Please design the weight that balances the lever of a laboratory balance, so that its coil has to hold only half the capacity. We make 20,000 a year.

It mounts on top of the lever, 36 mm behind the pivot, where there is an M3 thread right through 6 mm of aluminium. The lever's top is 1.5 mm below the pivot line. The coil's former lies flat against the underside at this point, so nothing may come out there.

The weight has to add about 800 g mm about the pivot. Its own centre of mass should be about 6 mm above the pivot line, to bring that of the whole lever up to the pivot. Stay below the upper guide's plane, 9.5 mm above the pivot line; the lever moves this part by up to 0.2 mm. The frame's pier is 20 mm in front of the thread's axis.

A strong magnet sits just under the lever and must not pull on the weight.

800 g mm at an arm of 36 mm means 22 g. The metal must be dense, because the space is low, and non-magnetic, because of the magnet. Brass is both, and C360 turns quickly from bar.

The mass sits in a disc 24 mm across and 5.5 mm thick. A 6 mm post lifts it 5 mm off the lever, which brings the part's centre of mass to about 6 mm above the pivot line. The top ends 9 mm above that line, so 0.3 mm is left under the guide's plane when the lever is at its stop. In front, the disc stays 8 mm from the pier.

The M3 stud is 5.5 mm long in 6 mm of lever and so cannot touch the coil's former. A relief under the shoulder lets the post seat squarely. A slot across the top, 1.5 mm wide and 1.2 mm deep, takes a screwdriver, so the part is fitted from above in one move.

CAD program (CadQuery, mm):

```python
"""Counterweight. z = 0 is the lever's top, 1.5 mm below the pivot line."""

import cadquery as cq

TRIM_D = 24
TRIM_H = 5.5
TRIM_POST = 6
TRIM_RISE = 5
TRIM_STUD = 5.5


def turned(profile):
    """Radius and height, revolved about z."""
    return cq.Workplane("XZ").polyline(profile).close().revolve(360, (0, 0), (0, 1))


DRIVER_SLOT = (1.5, 1.2)
TRIM = [(1.2, -TRIM_STUD), (1.5, 0.3 - TRIM_STUD), (1.5, -1.1), (1.15, -1.1), (1.15, 0), (TRIM_POST / 2, 0), (TRIM_POST / 2, TRIM_RISE), (TRIM_D / 2, TRIM_RISE), (TRIM_D / 2, TRIM_RISE + TRIM_H)]
profile = TRIM

slot_width, slot_depth = DRIVER_SLOT
slot = (
    cq.Workplane("XY", origin=(0, 0, profile[-1][1]))
    .rect(3 * profile[-1][0], slot_width)
    .extrude(-slot_depth)
)
screw = turned([(0, profile[0][1]), *profile, (0, profile[-1][1])]).cut(slot)

result = screw
```
